- Holds the leads of two motors inside a moving robot arm, so they neither rub nor pull on their plugs.
- Datum: elbow axis on the arm's rim; the arm points toward −x, z up.
- Mounts on an upright bracket: front face x = −58, sharp side edge at y = 33, M4 threads at y = 20, z = 82 and 108.
- Leads, three to a bundle, are tied with 3.6 mm cable ties near (x, z) = (−72, 74), (−72, 115) and (−160, 115), outside y = 35.
- First motor: x from −155 to −95, flank at y = 30; its plugs stand out to y = 44 and up to z = 105.5. The second motor begins at x = −187.
- Cover's inner wall: y = 50.
- A fitter may pull with 10 N at the far end.
- 300 a year.

The leads must pass a sharp bracket edge and a row of plugs. One strip of 2 mm DC01, laser-cut, rounded at its edges, bent once and zinc plated, does both.

The foot lies on the bracket's front with two 4.5 holes. The bend carries the rail forward 2 mm outside the bracket's edge, so the leads run over a rounded bend and not over the cut edge. But they also cross the rail's own cut ends, at x = −80 and x = −168, and the ties bear on the edges of their slots. Left square from the laser, these would cut into jackets and ties, so all the rail's edges are rounded to 0.5 after laser cutting, before it is bent and plated.

Just ahead of the bracket the rail is 55 high and takes both bundles. From x = −80 it narrows to a 14 mm arm at z = 108 to 122, which passes 2.5 above the highest plug and ends at x = −168, short of the second motor.

Each tie has a slot or notch on both sides, 9 mm apart, so it cannot slide along. The rounding takes the arm's section modulus from 14 × 2²/6 = 9.33 to 9.16 mm³, so a 10 N pull at the tip bends it to 10 × 88/9.16 = 96 MPa, which this steel stands.

CAD program (CadQuery, mm):

```python
"""Lead rail. Screwed to the bracket's front, it bends forward just beyond that one's cut edge and runs on past the lift motor."""

import cadquery as cq

CLEAR = {3: 3.4, 4: 4.5, 5: 5.5, 6: 6.6, 8: 9, 10: 11}
SHEET = 2
BRACKET = dict(front_x=-58, w=66, toe_x=(-79, -64), toe_w=100, heel_x=73, heel_w=36, neck_z=14, bend_r=3)
RAIL = dict(y=37, foot_y=12, z=(67, 122), web_x=-80, arm_x=-168, arm_w=14, bend_r=2, screws=[(20, 82), (20, 108)], tie_slot=(4.2, 2.5), edge_r=0.5)
TIES = {"Lift": [(-72, 74)], "Roll": [(-72, 115), (-160, 115)]}
TIE = dict(w=3.6, t=1, span=9, rise=1.7, head=(4, 5, 6))

TIE_SPOTS = [spot for spots in TIES.values() for spot in spots]


def rail_outline(end):
    """The rail's outer face as (x, z), drawn back as far as end, with a slot or notch on both sides of each tie."""
    r, (foot, top) = RAIL, RAIL["z"]
    arm_foot = top - r["arm_w"]
    pitch = TIE["span"] + r["tie_slot"][1]
    slots = (
        cq.Workplane("XZ")
        .pushPoints([(x, z + side * pitch / 2) for x, z in TIE_SPOTS for side in (-1, 1)])
        .rect(*r["tie_slot"])
        .extrude(-2 * r["y"])
    )
    return (
        cq.Workplane("XZ")
        .polyline([(end, foot), (end, top), (r["arm_x"], top), (r["arm_x"], arm_foot), (r["web_x"], arm_foot), (r["web_x"], foot)])
        .close()
        .extrude(-2 * r["y"])
        .edges("|Y and (not >X)")
        .fillet(SHEET)
        .cut(slots)
    )


r, back, front = RAIL, BRACKET["front_x"], BRACKET["front_x"] - SHEET
bend_x, bend_y = front - r["bend_r"], r["y"] - SHEET - r["bend_r"]

screw_holes = (
    cq.Workplane("YZ", origin=(front, 0, 0))
    .pushPoints(r["screws"])
    .circle(CLEAR[4] / 2)
    .extrude(SHEET)
)

rail = (
    cq.Workplane("XY", origin=(0, 0, r["z"][0]))
    .moveTo(back, r["foot_y"])
    .lineTo(back, bend_y)
    .tangentArcPoint((bend_x, r["y"]), relative=False)
    .lineTo(r["arm_x"], r["y"])
    .lineTo(r["arm_x"], r["y"] - SHEET)
    .lineTo(bend_x, r["y"] - SHEET)
    .tangentArcPoint((front, bend_y), relative=False)
    .lineTo(front, r["foot_y"])
    .close()
    .extrude(r["z"][1] - r["z"][0])
    .intersect(rail_outline(back))
    .cut(screw_holes)
)

# leads cross the cut edges and ties bear on them, so all are rounded, on both faces; edges through the sheet and the lines where the bend begins and ends are passed over
result = (
    rail.edges()
    .filter(lambda e: e.Length() > SHEET + 0.1 and abs(e.Center().x - bend_x) > 0.01 and abs(e.Center().y - bend_y) > 0.01)
    .fillet(r["edge_r"])
)
```
